Each arm of a 250 g quadcopter lands on one of these. Origin on the motor's axis at the arm's underside, x outward, z up, mm.

From x = -8.5 outward the arm's pad is recessed 2.5 upward. The pad's half width is about 7 there, 9.2 at x = 0.6, 5.6 at 7.5 and 3.9 at its end, 12.4, where a notch 2.2 wide runs in to x = 10.3. Four metal bosses, 3.8 across, stand in the recess on a 9 mm circle, on the axes, down to z = 0. M2 screws with 4.7 mm flanged heads seat on them from below and must stay reachable.

Inboard of the recess the arm narrows to 10.6 wide at x = -15. From x = -9.5 inboard its underside is pocketed 3.2 deep between 0.8 mm ribs, which leaves a solid bar 1 mm wide beside the recess. Three 1.3 mm motor wires come out along its underside, slant across it from about x = -19 and leave over its rear edge between x = -16 and -12; they want holding up. Screw heads elsewhere hang to z = -2.2 and should keep 2.5 off the ground. Landings reach 80 N, on concrete or gravel. 2,000 a year, one shape for all corners.

It has to be soft and hard to tear, so TPU; 2,000 a year justify a simple mould.

A soft part under a screw creeps, so the screws must not clamp it. A 2.5 mm sole fills the recess flush, with 3.9 mm holes that let the metal bosses through. The 4.7 mm flanges overlap those holes by 0.4 mm all round, just enough to keep the foot on. Below, 5.2 mm clearances leave the heads open to the key.

The heads at z = -2.2 need a foot at least 4.7 mm high; I make it 5. The skid is a wedge across the arm, with its tip at x = -10, inboard of the screws. A rebate 1.4 mm deep over its heel takes the wires, and the lip under them holds them up. The lip ends at x = -16, just where the innermost wire leaves the arm, so as they run now that one slips off it. The wires must be moved outward, to lie close together against the prow: there the lip has about 5 mm for their 3.9. Outboard of them a pointed prow still touches the arm and carries the landing. Most of it lies under a pocket, so it bears chiefly on the 1 mm bar beside the recess: 11 mm², or about 7 MPa if that took all 80 N. TPU stands this for the moment of a landing.

A small toe, 1.4 mm high, stands under the arm's outer end. The sides of skid and toe have 2° of draft; the sole's edge and the holes are straight, but so shallow that soft TPU still comes out of the mould. The shape is symmetrical, so it fits every corner.

The part in build123d (millimetres):

```python
"""Foot. A sole that fills the pad's step, with a toe and a wedge-shaped skid under z = 0. The arm's bosses pass through it, and the screws' flanges only keep it on."""

from build123d import *

FOOT_H = 5
ARM_W = 10.6
MOTOR_PCD = 9  # 1404 motor base: four M2 on a 9 mm circle
FORK_ROOT, FORK_W = 10.3, 2.2
PAD_EDGE = [(-15, ARM_W / 2, 20), (1.5, 9.6, 5), (7.5, 5.6, 4), (12.4, 3.9, 1), (12.4, FORK_W / 2, 0.5), (FORK_ROOT, FORK_W / 2, 1.05)]
REAR_ROOT = [(-66, ARM_W / 2, 10), (-83.5, 3.4, 1), (-85.5, 0, 1), (-83.5, -3.4, 1), (-66, -ARM_W / 2, 10)]
PAD_STEP, BOSS_D = -8.5, 3.8  # the pad is stepped for the foot's sole, all but four bosses on which the motor's screws seat
FOOT_T, FOOT_HEEL, FOOT_TIP, FOOT_FLANK, FOOT_W, FOOT_HEEL_H = 2.5, -16, -10, -3.5, 12.4, 2.7
FOOT_TOE, FOOT_TOE_H = (7.3, 11.5), 1.4
FOOT_DRAFT, FOOT_PLAY, HEAD_ROOM, FOOT_CHANNEL, FOOT_PROW = 2, 0.1, 5.2, 1.4, -13
DOWN = (Align.CENTER, Align.CENTER, Align.MAX)


def outline(corners):
    """A flat face through corners (x, y, radius)."""
    with BuildSketch() as sketch:
        Polygon(*[c[:2] for c in corners], align=None)
        for x, y, radius in corners:
            if radius:
                fillet(sketch.vertices().sort_by_distance((x, y, 0))[0], radius)
    return sketch.sketch


def arm_outline(root):
    return outline([(u, -v, r) for u, v, r in PAD_EDGE] + PAD_EDGE[::-1] + root)


def foot_channel():
    """A rebate over the heel: its lip holds the phase wires up, and a prow outboard of them takes the landing"""
    with BuildPart() as channel:
        with BuildSketch():
            Polygon((FOOT_PROW, 0), (PAD_STEP, FOOT_W / 2), (PAD_STEP, FOOT_W), (FOOT_HEEL - 2, FOOT_W), (FOOT_HEEL - 2, -FOOT_W), (PAD_STEP, -FOOT_W), (PAD_STEP, -FOOT_W / 2), align=None)
        extrude(amount=FOOT_CHANNEL, dir=(0, 0, -1))
    return channel.part


half, (toe, tip) = FOOT_W / 2, FOOT_TOE
with BuildPart() as foot:
    with BuildSketch(Plane.XZ):
        add(outline([(FOOT_HEEL, 0, 0), (FOOT_HEEL + 0.2, -FOOT_HEEL_H, 0), (FOOT_TIP - 0.6, -FOOT_H, 0), (FOOT_TIP + 0.6, -FOOT_H, 0), (FOOT_FLANK, 0, 0)]))
        add(outline([(toe, 0, 0), (toe + 0.8, -FOOT_TOE_H, 0), (tip - 0.2, -FOOT_TOE_H, 0), (tip, 0, 0)]))
    extrude(amount=half + 1, both=True)
    with BuildSketch():
        side = [(FOOT_HEEL - 1, ARM_W / 2), (FOOT_TIP, half), (5, half), (tip + 1, 3.6)]
        Polygon(*[(u, -v) for u, v in side], *side[::-1], align=None)
    extrude(amount=-FOOT_H, taper=FOOT_DRAFT, mode=Mode.INTERSECT)
    add(foot_channel(), mode=Mode.SUBTRACT)
    with BuildSketch():
        add(arm_outline(REAR_ROOT))
        split(bisect_by=Plane.YZ.offset(PAD_STEP + FOOT_PLAY))
    extrude(amount=FOOT_T)
    with Locations((FORK_ROOT + FORK_W / 2, 0)):  # the arm's fork runs on through the toe
        Hole(FORK_W / 2)
        Box(4, FORK_W, 2 * FOOT_H, align=(Align.MIN, Align.CENTER, Align.CENTER), mode=Mode.SUBTRACT)
    with PolarLocations(MOTOR_PCD / 2, 4):
        Hole((BOSS_D + FOOT_PLAY) / 2)
        Cylinder(HEAD_ROOM / 2, FOOT_H, align=DOWN, mode=Mode.SUBTRACT)

result = foot.part
```
